The cable box at the back of a robot is a metal frame clamped between the robot's base and a connector plate. Both joints have to be sealed, with the same part.

1. Joint faces: 260 x 146 mm, machined flat on the frame; the plate is 4 mm steel.
2. The frame's opening is 244 x 130 mm on one face and about 3.5 mm larger each way on the other. Its corners are cut off at 45°, from 42 mm up at the sides to 99 mm across at top and bottom, measured from the centre.
3. Four M6 screws pass both joints at ±119 and ±62 mm from the centre.
4. Keep out dust and splashes, and bear traces of gear oil.
5. Allow for the plate being taken off for service.
6. 5 to 40 °C; 600 a year.

Oil decides the rubber: NBR bears it. A flat gasket suits two flat faces and can be cut from strip on a steel-rule die, a cheap tool for 600 a year.

The gasket covers the whole joint face, 260 x 146 mm with 10 mm corners. Its opening follows the frame's smaller one, so the rim is 8 mm wide along the sides and no flap hangs far into the box. At the cut-off corners the rim widens and surrounds the 11.5 mm screw holes, so the screws and the rings on them locate the gasket and it cannot be sucked inward.

It is soft closed-cell NBR sponge, 3 mm thick. In each screw hole sits a steel ring round the screw, 12 mm across, 6.4 mm in the bore and 2 mm thick, which stops the squeeze at 2 mm. The hole is half a millimetre smaller than the ring, so the sponge grips the ring and keeps it when the plate is taken off. The screws are far apart, 238 mm along the long sides, so the seal there rests on the stiffness of plate and frame. That is the place to watch in a splash test.

The plate is too weak for solid rubber. To squeeze 1.5 mm of solid NBR of 60 Shore A by a fifth takes at least 0.8 MPa, or 5 N/mm on the 6.3 mm of rim that the frame's wider face leaves. Such a load on both long sides would bow the 4 mm plate by about 2.5 mm between the screws, and the squeeze would be only 0.3 mm. So the plate would lift off midway and let splashes in.

The sponge presses with about 0.1 MPa at most, which bows the plate by 0.3 mm and leaves 0.7 mm of squeeze midway. Even if the connector's opening in the plate doubled that bow, 0.4 mm would be left.

The rings are asked of the assembly's designer, eight to a robot, with 2 mm of room at each joint. The M6 x 100 screws then hold 12 mm deep in the base.

The part in FreeCAD (millimetres):

```python
"""Box gasket."""

import FreeCAD as App
import Part
from FreeCAD import Vector


def corners_of(x, y):
    return tuple((i * x / 2, j * y / 2) for i, j in ((1, 1), (-1, 1), (-1, -1), (1, -1)))


def rounded_prism(corners, radius, height):
    """A prism on the corners (x, y), with its upright edges rounded."""
    points = [Vector(x, y, 0) for x, y in corners]
    prism = Part.Face(Part.makePolygon(points + points[:1])).extrude(Vector(0, 0, height))
    upright = [e for e in prism.Edges if e.BoundBox.ZLength > height / 2]
    return prism.makeFillet(radius, upright)


BOX_SCREWS = corners_of(238, 124)
BOX_SIZE = (260, 146)
GASKET_T = 3  # NBR sponge, which the stop rings let the screws squeeze to 2
RING_HOLE = 11.5  # grips a stop ring, 12 across
BOX_OPENING = [(122, -42), (122, 42), (99, 65), (-99, 65), (-122, 42), (-122, -42), (-99, -65), (99, -65)]

gasket = rounded_prism(corners_of(*BOX_SIZE), 10, GASKET_T)
holes = [Part.makeCylinder(RING_HOLE / 2, GASKET_T, Vector(x, y, 0)) for x, y in BOX_SCREWS]
opening = rounded_prism(BOX_OPENING, 10, GASKET_T)

result = gasket.cut(holes + [opening])
Part.show(result)
```
